A pointed spinner covers the hub of a pusher propeller that turns at 2,000 rpm. It is a thin shell, 240.6 mm in inside diameter at its screws, and needs something rigid to sit on. The propeller's hub is 130 mm across and is held by six M8 screws on a 101.6 mm circle; their heads may bear on the new piece instead of on the hub's laminate. The spinner has four holes for radial M4 × 12 screws, evenly spaced, 4 mm above the hub's face. They stand at 45° to the two blades, for which its rim is notched; two of the propeller's six screws stand square to the blades. Its wall is 2 mm thick. It must run true, and come off with a hex key for inspection. The piece works outdoors. There are three propellers on each aircraft, so 150 a year.

One disc can do both jobs: spread the propeller screws' clamp over the hub, and carry the spinner on its rim. The radial screws sit 4 mm above the hub, so a plate 8 mm thick has them in the middle of its edge.

It is laser-cut from 7075-T6, tapped in the rim and anodised. The diameter is 239.6 mm. The 0.5 mm all round allows for the scatter of cutting and moulding, and the four screws then pull the shell central. Their threads are 12 mm deep, for a little under 10 mm of screw.

A full disc would weigh about 1 kg. Four 40 mm holes between the hub and the rim take off 110 g. They lie midway between the rim's screws, so each thread has solid metal behind it, and a rim 10 mm wide remains outside each hole.

The part in FreeCAD (millimetres):

```python
"""Spinner plate."""

import math

import FreeCAD as App
import Part
from FreeCAD import Vector

CLAMP_T = 8

# SAE 1 propeller flange
SCREWS = 6
SCREW = 8
HUB_CIRCLE = 101.6

SPINNER = [(123, 5), (122, 39), (66, 230), (6, 395)]
SPINNER_WALL = 2
SPINNER_PLATE = 2 * (SPINNER[1][0] - SPINNER_WALL) - 0.4  # room for the scatter of laser and mould; four screws centre the spinner on it
Z = Vector(0, 0, 1)
TAP_DRILL = {3: 2.5, 4: 3.3, 5: 4.2, 6: 5, 8: 6.8, 10: 8.5, 12: 10.2, 16: 14}
CLEARANCE = {3: 3.2, 4: 4.5, 5: 5.5, 6: 6.6, 8: 8.5, 10: 10.5, 12: 13, 16: 17}


def rod(diameter, start, way, length):
    return Part.makeCylinder(diameter / 2, length, start, way)


def circle_of(count, diameter, start=0.5):
    return [Vector(diameter / 2 * math.cos(turn), diameter / 2 * math.sin(turn), 0) for turn in (2 * math.pi * (k + start) / count for k in range(count))]


def drilled(at, along, d, depth, thread):
    """A drilled hole, tapped as deep as thread."""
    return [rod(d, at - along, along, thread + 1), rod(TAP_DRILL[d], at, along, depth)]


def make_spinner_plate():
    cutters = [rod(40, spot - Z, Z, CLAMP_T + 2) for spot in circle_of(4, SPINNER_PLATE - 60, 0)]
    cutters += [rod(CLEARANCE[SCREW], spot - Z, Z, CLAMP_T + 2) for spot in circle_of(SCREWS, HUB_CIRCLE)]
    for way in circle_of(4, 2):
        cutters += drilled(way * (SPINNER_PLATE / 2) + Z * (CLAMP_T / 2), way * -1, 4, 16, 12)
    plate = Part.makeCylinder(SPINNER_PLATE / 2, CLAMP_T)
    for cutter in cutters:
        plate = plate.cut(cutter)
    return plate.removeSplitter()


result = make_spinner_plate()
Part.show(result)
```
